The nose of a robot's wheel rocker, and the upright spring on it, hang below the base plate where floor debris can reach them; a guard is needed round their front end. Take the wheel axle as datum. The nose is 50 mm wide and ends 56 mm ahead; the spring, 20 mm across, stands 40 mm ahead. The tyre, of 70 mm radius, begins 36 mm outboard of the nose's centre line. The base plate is 4 mm thick, with its underside 128 mm above the floor, and at least 25 mm of ground clearance must remain. A 4 mm rib under the base plate, 20 mm deep and 23 mm inboard of the centre line, brings the load of a front caster, about 300 N, and needs something firm to end on. Yearly need: 600.

Three sides need cover and the rear must stay open for the rocker, which makes this a channel. I fold it from 2 mm S235, so that it can be welded to the base plate and the rib to it.

The width is squeezed between nose and tyre. At 62 mm outside, it leaves 4 mm on each side of the nose and 5 mm to the tyre. The front face stands 90 mm ahead of the axle, well clear of the nose, and the 48 mm legs run back over the nose's tip and the front 8 mm of the spring. They also stiffen the face on which the rib ends.

The channel is 95 mm tall, which puts its lower edge 33 mm above the floor. A 12 mm tenon on each leg enters the base plate by 3.5 mm and locates it for welding.

The model, in CadQuery:

```python
"""Spring guard. It stands round the rocker's nose and spring.
Its origin lies on the nose's centre line, 90 mm ahead of the wheel axle and 33 mm above the floor; y points to the rear, z up."""

import cadquery as cq

BRACKET = 2
TENON = 12
TENON_H = 3.5

BASE_Z = 128
FLANGE_HOLE = 15
HANGER_W = 62
GUARD_Z = 33
GUARD_LEG = 48


def channel(width, leg, t, height):
    """A bent upright channel with its back on the x axis; the legs point to +y."""
    inside = (
        cq.Workplane("XY", origin=(0, t, 0))
        .box(width - 2 * t, leg - t, height, centered=(True, False, False))
        .edges("|Z and <Y")
        .fillet(t)
    )
    return (
        cq.Workplane("XY")
        .box(width, leg, height, centered=(True, False, False))
        .edges("|Z and <Y")
        .fillet(2 * t)
        .cut(inside)
    )


def leg_tenons(width, z):
    """A tenon on each leg of an upright channel of 2 mm sheet."""
    x = (width - BRACKET) / 2
    return (
        cq.Workplane("XY", origin=(0, 0, z))
        .pushPoints([(-x, FLANGE_HOLE), (x, FLANGE_HOLE)])
        .rect(BRACKET, TENON)
        .extrude(TENON_H)
    )


result = channel(HANGER_W, GUARD_LEG, BRACKET, BASE_Z - GUARD_Z).union(
    leg_tenons(HANGER_W, BASE_Z - GUARD_Z)
)
```
